- Holds the one dowel that stops a bearing heater's yoke at both ends of its 90° swing.
- Datum: the swing axis, at the height of the core's pole faces. With the yoke shut, its arm points left.
- Pivot post: 24 mm diameter, upright. A collar above it begins at z = 0.
- Dowel: hardened, 10 mm m6, 30 mm long, upright, 32.5 mm left of the axis and 10 mm behind it. It must stand 16 mm above z = 0 and stay tight.
- Yoke: its arm and stop plate sweep past from z = 3 upwards.
- Core's pole: its side is 44.5 mm left of the axis.
- Cover: its lid is at z = -17.
- Load: 200 N pulled at the yoke's free end, 400 mm from the axis, presses on the dowel with 200 × 400 / 32.5 = 2,460 N, about 9.5 mm above z = 0.
- Dry workshop; 400 a year.

The dowel needs a short, stiff arm from the post, in the 17 mm between collar and cover. I cut it from 12 mm S355 plate by laser. It lies directly under the collar, 3 mm below the moving yoke and 5 mm above the lid.

One end is hollowed to the post's 24 mm diameter, so it seats closely for welding. The arm is 20 mm wide. From the post's face to the dowel is 34 - 12 = 22 mm, so the load bends it with 2,460 × 0.022 = 54 N m. With a section modulus of 12 × 20² / 6 = 800 mm³ that is 68 N/mm², and the dowel's height adds some twist.

The outer end is rounded to 10 mm about the dowel. That leaves 5 mm of metal round the hole and 2 mm to the core's pole.

The hole is 9.97 mm, so the dowel presses in and needs no other fixing. It is drilled and reamed after welding, because the yoke's shut position depends on its place.

The model, in FreeCAD:

```python
"""Stop bracket. Welded under the post's collar; it carries the stop dowel. Origin: in the post's axis, on the bracket's underside, which is the brief's z = -12; x points to the dowel."""

import math

import FreeCAD as App
import Part
from FreeCAD import Vector

SUPPORT_D = 24
DOWEL_RADIUS = 34
DOWEL_HOLE = 9.97
STOP_PLATE_T = 12
STOP_BRACKET_W = 20

half_w = STOP_BRACKET_W / 2
# where the straight sides meet the support's circle
side_x = math.sqrt((SUPPORT_D / 2) ** 2 - half_w ** 2)

p1 = Vector(side_x, -half_w, 0)
p2 = Vector(DOWEL_RADIUS, -half_w, 0)
p3 = Vector(DOWEL_RADIUS, half_w, 0)
p4 = Vector(side_x, half_w, 0)

outline = Part.Wire([
    Part.LineSegment(p1, p2).toShape(),
    Part.Arc(p2, Vector(DOWEL_RADIUS + half_w, 0, 0), p3).toShape(),
    Part.LineSegment(p3, p4).toShape(),
    Part.Arc(p4, Vector(SUPPORT_D / 2, 0, 0), p1).toShape(),
])
bracket = Part.Face(outline).extrude(Vector(0, 0, STOP_PLATE_T))
bracket = bracket.cut(Part.makeCylinder(DOWEL_HOLE / 2, STOP_PLATE_T, Vector(DOWEL_RADIUS, 0, 0)))

result = bracket
Part.show(result)
```
